Four claws hold each 10 kV bushing on a transformer's cover. We need the part that presses them down and keeps them from tipping, 1,500 a year.

Take heights from the cover's top. Four M10 studs stand on a 123 mm circle, 90° apart. Each claw has a flat top at 26 mm, out to radius 72.5, where a hook turns back in to radius 69.5 between heights 31.2 and 35.5. The claw bears on the bushing's foot inside radius 51 and hangs clear of the cover, so the nut's load tries to push its outer end down.

The foot is up to 105 mm across. The sheds above measure 157, so the part goes on from below. M10 nuts and a flat horn bracket sit on top and must clear the hooks. An arcing horn's nut limits the radius to 90.

Oil at 30 kPa lifts the bushing with 0.03 x 8,170 = 245 N, on top of the gasket's squeeze. It stands in the rain.

One closed ring over all four claws does both jobs: its flat underside presses them, and its rim holds their hooks up. Without the rim, a claw would tip about the porcelain's edge and press on that alone.

The ring is S235, cut by laser, with the step turned afterwards, the holes drilled in a jig, and zinc plating against rain. The rim is 144 across and 5 high, so it lies 0.2 mm under the hooks. Above it the ring steps in to 138, which leaves the hooks 0.5 mm of play.

At 10 mm total thickness the top lies at 36, half a millimetre above the hooks, so nuts and horn bracket rest on the ring alone. The 106.5 bore passes the largest foot with 0.7 mm a side. Four 11 mm holes on the 123 circle leave 5 mm of steel outside them in the rim.

CAD program (build123d, mm):

```python
"""Clamp ring."""

from build123d import *

CLEAR = {3: 3.4, 5: 5.5, 6: 6.6, 8: 9, 10: 11, 12: 13.5, 16: 17.5, 30: 31}
HV_STUD_R = 61.5
HV_STUD_ANGLES = (135, 225, 315, 45)  # the first carries the lower horn
CLAMP_RING, RING_Z, RING_STEP_D, RING_RIM_TOP = (144, 106.5, 10), 26, 138, 31
RING_TOP = RING_Z + CLAMP_RING[2]


def step(d, z, next_d):
    return [(d / 2, z), (next_d / 2, z)]


STEPPED_RING = [*step(CLAMP_RING[1], RING_Z, CLAMP_RING[0]), *step(CLAMP_RING[0], RING_RIM_TOP, RING_STEP_D), *step(RING_STEP_D, RING_TOP, CLAMP_RING[1])]


def outline(corners, plane=Plane.XZ):
    with BuildSketch(plane) as sketch:
        Polygon(*[corner[:2] for corner in corners], align=None)
        for u, v, *radius in corners:
            if radius:
                fillet(sketch.vertices().sort_by_distance((u, v, 0))[0], radius[0])
    return sketch.sketch


with BuildPart() as flange:
    revolve(outline(STEPPED_RING), Axis.Z)
    with PolarLocations(HV_STUD_R, len(HV_STUD_ANGLES), HV_STUD_ANGLES[0]):
        Hole(CLEAR[10] / 2)

result = flange.part
```
